Mouldings fresh from the tool are gripped between three metal jaw plates, and each plate needs a soft contact pad.

1. The plate is 16 mm wide, 24.5 mm high and 3.5 mm thick, and clear on the inside over its lowest 20 mm. From the middle of its lower edge, four 3.2 mm through holes lie 4 mm to either side, at heights of 4.5 and 14.5 mm.
2. The pad may stand 2.5 mm off the plate at its sides and 1.9 mm on its upright centre line, or the largest part, standing off centre, will not pass.
3. It grips upright round parts of 36 to 44 mm, clean and dry, up to 90 °C, without marking them. Friction must reach 0.4.
4. It presses with up to 13 N near its lower end, or 27 N near its upper end on a large part off centre, and carries 3.3 N downward.
5. An operator changes it by hand at the machine, with access to both sides of the plate. No loose pieces.
6. 3,600 are needed a year.

Silicone stays soft at 90 °C and grips dry plastic, and about 55 Shore A is soft enough to spread the contact. Compression moulding makes pad and fixings in one piece.

The pad is 16 × 19 mm and 2 mm thick at its edges. Its face is a vee 0.8 mm deep, covered with domed studs 0.45 mm high in eight columns of eleven. On a 36 to 44 mm part the vee brings the four inner columns into contact almost together, instead of two. The outermost studs stand 2.3 mm off the plate.

Four 3 mm stems pass through the plate's holes. Each has a 4.2 mm collar that squeezes through and springs out behind. The neck is moulded 3.3 mm long for a 3.5 mm plate, so the stretched rubber draws the pad tight. The stems run on to 12 mm behind the plate and taper to 2.6 mm, so that the pad can be changed by hand: when a collar meets its hole, over 7 mm of stem stands out behind the plate for fingers or pliers to pull. Stems that ended 5.5 mm behind the plate would leave only about 1 mm at that moment. The same softness lets the collars strip out of the mould.

CAD program (CadQuery, mm):

```python
"""Pad. Its origin is the middle of its back, 9.5 mm above the plate's lower edge; y points up the plate, and the stems point along +z."""

import cadquery as cq

PLATE_T = 3.5
PLATE_W = 16
PAD_L, PAD_T, PAD_VEE = 19, 2, 0.8
PAD_CORNER, PAD_EDGE = 0.6, 0.4
STUD_R, STUD_H, STUD_PITCH = 0.55, 0.45, 1.7
STUD_COLUMNS, STUD_ROWS, STUD_FIRST = 4, 11, 1.2        # on each flank of the vee
PEG_D, PEG_TIP_D, PEG_OUT, PEG_ROUND = 3, 2.6, 12, 0.3  # long enough to pull the collars through by hand
PEG_ACROSS, PEG_ALONG = 8, 10
COLLAR_D, COLLAR_LAND, COLLAR_H = 4.2, 0.4, 1.2
PEG_STRETCH = 0.2                   # the necks are moulded short, and draw the pad tight to the plate


half, neck = PLATE_W / 2, PLATE_T - PEG_STRETCH

# A shallow vee centres round parts
pad = (
    cq.Workplane("XZ")
    .polyline([(-half, 0), (-half, -PAD_T), (0, PAD_VEE - PAD_T), (half, -PAD_T), (half, 0)])
    .close()
    .extrude(PAD_L / 2, both=True)
    .edges("|Z")
    .fillet(PAD_CORNER)
)
pad = (
    pad.edges()
    .filter(lambda edge: edge.BoundingBox().zmax < -PAD_EDGE and abs(edge.Center().x) > PAD_EDGE)
    .fillet(PAD_EDGE)
)

# Domed studs on both flanks
columns = [side * (STUD_FIRST + i * STUD_PITCH) for side in (-1, 1) for i in range(STUD_COLUMNS)]
rows = [(i - (STUD_ROWS - 1) / 2) * STUD_PITCH for i in range(STUD_ROWS)]
studs = (
    cq.Workplane("XY")
    .pushPoints([(x, y, PAD_VEE * (1 - abs(x) / half) - PAD_T - STUD_H + STUD_R) for x in columns for y in rows])
    .sphere(STUD_R, combine=False)
)
pad = pad.union(studs)

# Four tapered stems, each with a collar that springs out behind the jaw plate
peg = (
    cq.Workplane("XZ")
    .polyline([(0, 0), (PEG_D / 2, 0), (PEG_D / 2, neck), (COLLAR_D / 2, neck), (COLLAR_D / 2, PLATE_T + COLLAR_LAND),
               (PEG_D / 2, PLATE_T + COLLAR_H), (PEG_TIP_D / 2, PLATE_T + PEG_OUT), (0, PLATE_T + PEG_OUT)])
    .close()
    .revolve(360, (0, 0, 0), (0, 1, 0))
    .faces(">Z")
    .edges()
    .fillet(PEG_ROUND)
)
pegs = (
    cq.Workplane("XY")
    .rarray(PEG_ACROSS, PEG_ALONG, 2, 2)
    .eachpoint(lambda place: peg.val().moved(place))
)

result = pad.union(pegs)
```
